We need the middle section of a hobby servo's housing, 12,000 a year. It fills the 16 mm between two covers of 40 x 20 mm with 1.5 mm corners. Datum: centre of its lower face, z up.

- A 17 mm motor at x = -9.4 passes right through. It gives off 25 W for 2 s at stall and 2 W in steady work; lead that heat out.
- A gear deck, 37.2 x 17.2 mm, sits with its underside at z = 15.2. M1.6 screws enter from there at (-1.6, ±6.6), (16.7, 0) and (4.1, ±7.6), up to 3.6 mm deep.
- 2 mm screws pass at (±17.4, ±7.3).
- A potentiometer, 9.5 x 16 mm, hangs at x = 10 down to z = 10.7.
- A board, 18.4 x 16.8 mm, centred at x = 9.3, needs a stop for its upper face at z = 6.
- At x = 20 a rubber lead seal is squeezed to 6 x 2.8 mm, upward from z = 0.

The outside shows the brand's red and must not chip.

Heat and a red that can't chip both point to anodised aluminium. Everything runs along z, so I extrude 6063-T6 and saw it to length: one profile gives the motor's seat, the chamber and the bosses for the M1.6 screws. At the output end the 2 mm screws run in 2.3 mm ports that open into the chamber, so the die needs no thin cores of its own for them.

The motor's seat is bored to 17.1 mm, which leaves 0.05 mm round the can for heat to cross. The side wall there is 1.25 mm at its thinnest, behind the shallow outside panels.

Milling adds the rest. A recess 0.8 mm deep and 37.3 x 17.3 mm locates the deck. From below, a 6 mm recess cuts the bosses back, and their ends become the board's stop. The notch for the lead seal is 6 x 2.8 mm. The M1.6 threads are 5 mm deep in 6.5 mm holes, so no screw bottoms.

The part in CadQuery (millimetres):

```python
"""Middle case."""

from math import atan2, degrees
import cadquery as cq

LENGTH = 40
WIDTH = 20
CORNER_R = 1.5
CASE_H = 16
OUTPUT_X = 10
LONG_X, LONG_Y = 17.4, 7.3  # the four long screws
TOP_X, TOP_Y = 4.1, 7.6  # the two top screws
CORNERS = [(sx * LONG_X, sy * LONG_Y) for sx in (1, -1) for sy in (1, -1)]
TOP_SPOTS = [(TOP_X, TOP_Y), (TOP_X, -TOP_Y)]
DECK_SPOTS = [(-1.6, 6.6), (-1.6, -6.6), (16.7, 0)]  # the three screws of the gear deck


def gear_pair(module, pinion, wheel):
    return (module, pinion), (module, wheel)


MOTOR_PINION, FIRST_WHEEL = gear_pair(0.3, 12, 44)
THIRD_PINION, OUTPUT_WHEEL = gear_pair(0.5, 12, 32)


def pitch_r(gear):
    module, teeth = gear
    return module * teeth / 2


CENTRE_X = OUTPUT_X - pitch_r(OUTPUT_WHEEL) - pitch_r(THIRD_PINION)
MOTOR_X = CENTRE_X - pitch_r(FIRST_WHEEL) - pitch_r(MOTOR_PINION)
DECK_L = 37.2
DECK_W = 17.2
DECK_PLAY = 0.05
DECK_Z = -0.8
PANEL_L, PANEL_H, PANEL_R, PANEL_DEPTH = 28.2, 9.8, 0.6, 0.2
CHAMBER_X0, CHAMBER_X1, CHAMBER_W, WAIST_W = 0, 18.55, 16.9, 10
PORT_D, PORT_MOUTH, PORT_BOSS_D, TAP_BOSS_D, END_BOSS_D, DIE_R = 2.3, 1.6, 4.7, 3.8, 3.3, 0.4
CHANNEL_L, CHANNEL_W = 4.8, 5  # the corners beside the motor
SEAT_D, SEAT_STOCK = 17.1, 0.25
POCKET_GROW, POCKET_H, POCKET_R = 0.1, 6, 1.25  # recess for the board
TOP_THREAD_L, TOP_DRILL_D, TOP_DRILL_L = 5, 1.25, 6.5
MOTOR_D = 17
TOP_SCREW_D = 1.6
CABLE_NOTCH_W = 6
CABLE_NOTCH_H = 2.8
RELIEF_NECK_L = LENGTH / 2 - CHAMBER_X1 - POCKET_GROW
CHAMBER_MID = (CHAMBER_X0 + CHAMBER_X1) / 2


def rounded_rect(length, width, radius):
    return cq.Sketch().rect(length, width).vertices().fillet(radius).reset()


def sharp_corners(face):
    """The vertices of a face at which its outline kinks."""
    def kinks(vertex):
        spot = vertex.Center()
        ways = [e.tangentAt(end) for e in face.Edges() for end in (0, 1) if (e.positionAt(end) - spot).Length < 1e-5]
        return abs(ways[0].dot(ways[1])) < 0.99
    return [v for v in face.Vertices() if kinks(v)]


def case_profile():
    """The extrusion: motor seat with boring stock and two corner channels, chamber, two open screw ports and three bosses to tap."""
    channel_x, channel_y = CHANNEL_L / 2 - CHAMBER_X1, (CHAMBER_W - CHANNEL_W) / 2
    void = (
        cq.Sketch()
        .push([(CHAMBER_MID, 0)])
        .rect(CHAMBER_X1 - CHAMBER_X0, CHAMBER_W)
        .push([(CHAMBER_X0, 0)])
        .rect(MOTOR_D / 2, WAIST_W)
        .push([(MOTOR_X, 0)])
        .circle(SEAT_D / 2 - SEAT_STOCK)
        .push([(channel_x, channel_y), (channel_x, -channel_y)])
        .rect(CHANNEL_L, CHANNEL_W)
        .reset()
        .clean()
        .face(rounded_rect(2 * CHAMBER_X1, CHAMBER_W, PORT_D / 2), mode="i")
        .push(TOP_SPOTS)
        .circle(TAP_BOSS_D / 2, mode="s")
        .push([(DECK_SPOTS[2][0] + END_BOSS_D / 2, 0)])
        .slot(END_BOSS_D, END_BOSS_D, mode="s")
    )
    for x, y in CORNERS[:2]:
        port = cq.Location((x, y, 0), (0, 0, 1), degrees(atan2(-y, OUTPUT_X - x)))
        void = (
            void.push([port])
            .circle(PORT_BOSS_D / 2, mode="s")
            .circle(PORT_D / 2)
            .push([port * cq.Location((PORT_BOSS_D / 2, 0, 0))])
            .rect(PORT_BOSS_D, PORT_MOUTH)
        )
    face = void.reset().clean().faces().val()
    face = face.fillet2D(DIE_R, sharp_corners(face))
    return rounded_rect(LENGTH, WIDTH, CORNER_R).face(cq.Compound.makeCompound([face]), mode="s")


def pocket_outline():
    """The recess in the underside of the middle case, which takes the board."""
    return rounded_rect(CHAMBER_X1 - CHAMBER_X0 + 2 * POCKET_GROW, CHAMBER_W + 2 * POCKET_GROW, POCKET_R)


case = cq.Workplane().placeSketch(case_profile()).extrude(CASE_H)
case = case.cut(cq.Workplane(origin=(MOTOR_X, 0, 0)).circle(SEAT_D / 2).extrude(CASE_H))

# Above, the recess that takes the deck; below, that of the board and the strain relief's notch
deck_recess = (
    cq.Workplane(origin=(0, 0, CASE_H))
    .placeSketch(rounded_rect(DECK_L + 2 * DECK_PLAY, DECK_W + 2 * DECK_PLAY, POCKET_R))
    .extrude(DECK_Z)
)
pocket = cq.Workplane(origin=(CHAMBER_MID, 0, 0)).placeSketch(pocket_outline()).extrude(POCKET_H)
notch = cq.Workplane(origin=(LENGTH / 2, 0, 0)).box(
    4 * RELIEF_NECK_L, CABLE_NOTCH_W, CABLE_NOTCH_H, centered=(True, True, False)
)
case = case.cut(deck_recess).cut(pocket).cut(notch)

for y in (-WIDTH / 2, WIDTH / 2 - PANEL_DEPTH):
    panel = (
        cq.Workplane("XZ", origin=(0, y, CASE_H / 2))
        .placeSketch(rounded_rect(PANEL_L, PANEL_H, PANEL_R))
        .extrude(-PANEL_DEPTH)
    )
    case = case.cut(panel)

screw_spots = cq.Workplane(origin=(0, 0, CASE_H + DECK_Z)).pushPoints(TOP_SPOTS + DECK_SPOTS)
case = case.cut(screw_spots.circle(TOP_SCREW_D / 2).extrude(-TOP_THREAD_L))
case = case.cut(screw_spots.circle(TOP_DRILL_D / 2).extrude(-TOP_DRILL_L))

result = case
```
